- One half of the side wall round a robot's elbow motor and wiring. It rides on the moving link, so mass counts.
- Datum: elbow axis, x toward the shoulder, z = 0 on top of the link. The other half meets it at y = 0.
- It lies against the edges of two plates, at z = 0–15 and 115–125. Both run from x = −35.5 to 196 and are 72 wide, with corners R24. Between them, at z = 22.5–30.5, a plate 71 square with corners R24, centred on the elbow axis, meets it at the end x = −35.5.
- M4 threads in the side, 36 mm from the centre plane: x = 40 and 93, z = 7.
- M4 threads at the end x = 196, on y = 0: z = 7 and 119.5.
- M4 threads at the end x = −35.5: on y = 0 at z = 26.5 and 119.5, and 4.2 mm to this side at z = 7.
- The folding forearm passes close by, and a 1.5 mm name plate is glued on outside: stay within 38 mm of the centre plane.
- No load beyond handling. 300 a year, one in each robot.

Low mass on the link points to aluminium sheet. In 1.2 mm 5052 this half weighs about 0.11 kg; in 1 mm steel it would be near 0.28 kg. It is laser-cut flat with all its holes, then rolled at two corners, which needs no dedicated tool.

The inside follows the plates: a straight side 36 mm from the centre and two corners of R24. The outside is then at 37.2 mm, within the 38 mm allowed.

The wall runs from z = 0.5 to 125, so it does not rub on the link and ends level with the upper plate. Both ends stop 0.25 mm short of the centre plane. Holes on that plane are cut as halves of 4.5 mm, and a single screw head clamps both covers there. The other holes are full 4.5 mm rounds. The sheet is painted.

The part in build123d (millimetres):

```python
"""Elbow cover left.

The origin is on the shoulder axis, with x toward the elbow axis at x = 280, so the brief's x is 280 - x here.
z = 0 is the top of the link, as in the brief, and this half lies on the -y side."""

import math
from functools import cache
from build123d import *

UPPER_ARM = 280
SEAM = 0.25
COVER_T = 1.2
SIZE_20 = dict(od=70, pcd=62, screw=3, ring=7.5, spigot=54, cup=50, length=28.5, boss=32, boss_t=5.4, bore=16, cup_pcd=24, cup_screws=(5, 8), blocked=0)
ARM_H = 110
NOSE = 35.5
BRACKET_T, ELBOW_ADAPTER_T, ELBOW_COVER_FROM, ELBOW_COVER_HALF, ELBOW_TOP = 15, 8, 84, 36, 235
ELBOW_RING_H = ARM_H + BRACKET_T + SIZE_20["ring"]
CUT = Mode.SUBTRACT
CLEAR = {3: 3.4, 4: 4.5, 5: 5.5, 6: 6.6, 8: 9, 10: 11}
SINK = {3: 6.5, 4: 7.5, 5: 9, 6: 10.5}
DOWNWARD = (Align.CENTER, Align.CENTER, Align.MAX)


def facing(way, points):
    """Places on a face that looks the given way; a hole or a screw goes in against it."""
    return [Location(Plane(point, z_dir=way)) for point in points]


def flanks(half, points):
    """Places on both sides of a link, from (x, z) pairs."""
    return [facing((0, side, 0), [(x, side * half, z)])[0] for x, z in points for side in (1, -1)]


def raised(places, by):
    return [place * Pos(0, 0, by) for place in places]


def within(frame, places):
    return [frame * place for place in places]


def path(points, closed=False):
    """Lines through (x, y) or (x, y, radius) corners."""
    spots, runs = [Vector(p[0], p[1]) for p in points], []
    for i, point in enumerate(points):
        here = spots[i]
        if len(point) < 3:
            runs.append((here, None, here))
            continue
        back, ahead = (spots[i - 1] - here).normalized(), (spots[(i + 1) % len(spots)] - here).normalized()
        half = math.radians(back.get_angle(ahead)) / 2
        leg = point[2] / math.tan(half)
        runs.append((here + back * leg, here + (back + ahead).normalized() * (point[2] / math.sin(half) - point[2]), here + ahead * leg))
    edges = []
    for i, (start, middle, end) in enumerate(runs):
        if middle is not None:
            edges.append(Edge.make_three_point_arc(start, middle, end))
        following = runs[(i + 1) % len(runs)][0]
        if (closed or i < len(runs) - 1) and (following - end).length > 1e-6:
            edges.append(Edge.make_line(end, following))
    return edges


def strip(points, t):
    """The section of a bent sheet, which lies to the right of its path."""
    ways = [(Vector(b[0], b[1]) - Vector(a[0], a[1])).normalized() for a, b in zip(points, points[1:])]
    far = []
    for i, point in enumerate(points):
        before, after = ways[max(i - 1, 0)], ways[min(i, len(ways) - 1)]
        mitre = Vector(before.Y + after.Y, -before.X - after.X) * (t / (1 + before.dot(after)))
        far.append((point[0] + mitre.X, point[1] + mitre.Y, *(r + math.copysign(t, before.cross(after).Z) for r in point[2:])))
    return Face(Wire([*path(points), Edge.make_line(points[-1], far[-1]), *path(far[::-1]), Edge.make_line(far[0], points[0])]))


def layer(sketch, start, end, mode=Mode.ADD, plane=Plane.XY):
    """Extrudes one outline, or several, between two levels."""
    faces = sketch if isinstance(sketch, list) else [sketch]
    extrude([plane.offset(start) * face for face in faces], amount=end - start, dir=plane.z_dir, mode=mode)


def bore(places, d, depth):
    with Locations(*places):
        Cylinder(d / 2, depth, align=DOWNWARD, mode=CUT)


def clear(places, m, depth, sunk=0):
    """A screw's clearance hole, with a counterbore if it is sunk."""
    bore(places, CLEAR[m], depth)
    if sunk:
        bore(places, SINK[m], sunk)


AHEAD = (1, 0, 0)
BEHIND = (-1, 0, 0)
BRACKET_EDGE_SCREWS = (flanks(ELBOW_COVER_HALF, [(187, ARM_H + 7), (240, ARM_H + 7)]) + facing(BEHIND, [(ELBOW_COVER_FROM, 0, ARM_H + 7)])
                       + facing(AHEAD, [(UPPER_ARM + NOSE, y, ARM_H + 7) for y in (4.2, -4.2)]))
ADAPTER_EDGE_SCREW = facing(AHEAD, [(UPPER_ARM + NOSE, 0, ELBOW_RING_H + ELBOW_ADAPTER_T / 2)])
ELBOW_LID_EDGE_SCREWS = facing(AHEAD, [(UPPER_ARM + NOSE, 0, ELBOW_TOP - 5.5)]) + facing(BEHIND, [(ELBOW_COVER_FROM, 0, ELBOW_TOP - 5.5)])
ELBOW_COVER_SCREWS = BRACKET_EDGE_SCREWS + ADAPTER_EDGE_SCREW + ELBOW_LID_EDGE_SCREWS


def at_level(places, datum, x=0):
    """The same places, seen from a piece whose origin lies at that height."""
    return within(Pos(-x, 0, -datum), places)


def other_hand(shape, plane=Plane.XZ):
    with BuildPart() as piece:
        add(shape)
        mirror(about=plane, mode=Mode.REPLACE)
    return piece.part


ELBOW_COVER_R = 24


@cache
def make_elbow_cover_right():
    with BuildPart() as cover:
        nose, half = UPPER_ARM + NOSE, ELBOW_COVER_HALF
        layer(strip([(nose, SEAM), (nose, half, ELBOW_COVER_R), (ELBOW_COVER_FROM, half, ELBOW_COVER_R), (ELBOW_COVER_FROM, SEAM)], COVER_T), 0.5, ELBOW_TOP - ARM_H)
        clear(raised(at_level(ELBOW_COVER_SCREWS, ARM_H), COVER_T), 4, COVER_T)
    return cover.part


@cache
def make_elbow_cover_left():
    return other_hand(make_elbow_cover_right())


result = make_elbow_cover_left()
```
